- Four a cover, 240,000 a year.
- This piece carries the wall of a wire plant cover and anchors it in dug soil, at least 65 mm below the bottom ring.
- Datum: the cover's axis and the bottom ring's mid-plane, z = 0.
- Bottom ring: 3 mm wire, middle radius 151 mm.
- Top ring: 3 mm wire, middle radius 81 mm, at z = 288 mm. The piece is fixed to the inner side of both.
- A loose third ring, the same as the top one, rests at z = 291.2 mm and swings open on a hinge at one side. The piece must guide it back on and centre it within 1 mm.
- Load: 37.5 N upward at the buried end while it is pushed in.
- Hands reach the upper end; wet soil surrounds the lower.

One straight wire can do all three jobs. Laid inside the two fixed rings it leans 13.7°, and it simply runs on at both ends.

Below, it reaches 78 mm under the bottom ring's middle. Because it splays, the soil's push bends it at that ring: 37.5 × 19 = 711 N mm, which is 268 MPa in 3 mm S355 wire that yields at 355. A 2.5 mm wire would reach 463 MPa and bend.

Above, it passes the top weld by 7 mm and ends just over the loose ring. The lean draws it 0.7 mm clear of that ring, enough for the coats and still a close guide.

The total length is 383 mm, straightened and cut from coil with no forming. A 0.5 mm chamfer on both ends takes off the burr for hands and gives the tip a small lead into the soil.

The model, in FreeCAD:

```python
"""Stake rib, drawn upright: its origin is the middle of its upper end, and it runs down along -z to the tip."""

from math import atan2, cos, hypot, tan
import FreeCAD as App
import Part
from FreeCAD import Vector

WIRE = 3
SET_DOWN = 0.05
BASE_R = 151
JOINT_R = 81  # the top ring and the loose ring
BODY_H = 288
STAKE = 78  # from the middle of the base ring down to the tips
PILOT = 7  # the stake ribs run on inside the loose ring, and their lean centres it
CHAMFER = 0.5  # on both cut ends
RIB_LIFT = SET_DOWN - WIRE  # the ribs lie inside the rings
LEAN = atan2(BASE_R - JOINT_R, BODY_H)
SLANT = hypot(BASE_R - JOINT_R, BODY_H)
STAKE_RIB = SLANT + PILOT + STAKE / cos(LEAN) + (RIB_LIFT - WIRE / 2 + CHAMFER) * tan(LEAN)

rib = Part.makeCylinder(WIRE / 2, STAKE_RIB, Vector(0, 0, -STAKE_RIB))
ends = [e for e in rib.Edges if isinstance(e.Curve, Part.Circle)]
result = rib.makeChamfer(CHAMFER, ends)
Part.show(result)
```
